- Job: a round ornament that closes a hole low on each side of a toy robot's chest. The same piece serves both sides.
- The hole is 13.8 mm across, measured in the plane of the chest's skin. It runs straight back, while the skin leans about 30 degrees from square to that direction.
- Taking the outer skin as zero, a flat seat parallel to it lies 2.8 mm inside, 16.2 mm across. The piece is fitted from inside.
- It should look like a machined detail and stand no more than 2 mm off the skin.
- Load: a child's pull of 66.8 N outward must not bring it out.
- Use: indoors, handled daily.
- 400,000 a year.

The pull settles the fixing. A disc held in front by glue alone could peel off, so this one has a flange behind the wall, 15.6 mm across on a 13.6 mm body. Shearing it off all round needs far more than 66.8 N: 66.8/(π × 13.6 × 0.9) = 1.7 MPa. Glue stops it from rattling and from being pushed in.

It is moulded in ABS. Body and flange are slices parallel to the sloping skin, but the sides run straight ahead, so the piece enters the hole and leaves its mould in the same direction. A hollow from behind leaves a face about 1.9 mm thick and side walls of 1.3 to 1.5 mm. The front has a raised rim 0.9 mm off the skin, a centre boss and four round dents. A flat takes 0.6 mm off the flange's edge for the gate, so its stub stays clear of the seat.

The model, in CadQuery:

```python
"""Side disc."""

import math
import cadquery as cq

GATE_FLAT = 0.6  # taken off a hidden edge, so the gate's vestige touches nothing
INLAY_FLANGE = 1  # how far the flange reaches past the body, all round
DISC_D, DISC_WALL = 13.6, 2.9
DISC_SLOPE = 29  # the skin's slope where the disc sits


def tan(degrees):
    return math.tan(math.radians(degrees))


def polar(r, degrees, at=(0, 0)):
    return at[0] + r * math.cos(math.radians(degrees)), at[1] + r * math.sin(math.radians(degrees))


def slanted(d, slope, low, high, draft=0):
    """A slice of a round inlay that lies on a slope but is drawn along z: d across, from low to high off the skin."""
    s, c = math.sin(math.radians(slope)), math.cos(math.radians(slope))
    rise = high - low
    return (
        cq.Workplane(cq.Plane(origin=(0, 0, low / c), xDir=(1, 0, 0), normal=(0, s, c)))
        .circle(d / 2)
        .transformed(offset=(0, -rise * tan(slope), rise))
        .circle(d / 2 - rise * tan(draft))
        .loft(ruled=True)
    )


def gate_flat(reach):
    """What the flat for a gate takes from an edge that reaches so far along x."""
    return cq.Workplane("XY").box(GATE_FLAT + 1, 60, 60, centered=(False, True, True)).translate((reach - GATE_FLAT, 0, 0))


def inlay_flange(d, slope, wall):
    """Lies behind the wall; it is gated on its flat."""
    return slanted(d + 2 * INLAY_FLANGE, slope, -wall - 0.9, -wall + 0.05).cut(gate_flat(d / 2 + INLAY_FLANGE))


slope, wall = DISC_SLOPE, DISC_WALL
disc = (
    slanted(DISC_D, slope, -wall, 0.9, 1.5)
    .union(inlay_flange(DISC_D, slope, wall))
    .cut(slanted(DISC_D - 3, slope, -wall - 1, -1.3, 2))
    .cut(slanted(DISC_D - 2.4, slope, 0.55, 1.2))
    .union(slanted(5.2, slope, 0.3, 1.1))
    .cut(slanted(3, slope, 0.8, 1.4))
)
for a in range(45, 360, 90):
    x, y = polar(4.1, a)
    along = (x, y * math.cos(math.radians(slope)), -y * math.sin(math.radians(slope)))
    disc = disc.cut(slanted(1.5, slope, 0.2, 1.2).translate(along))

result = disc
```
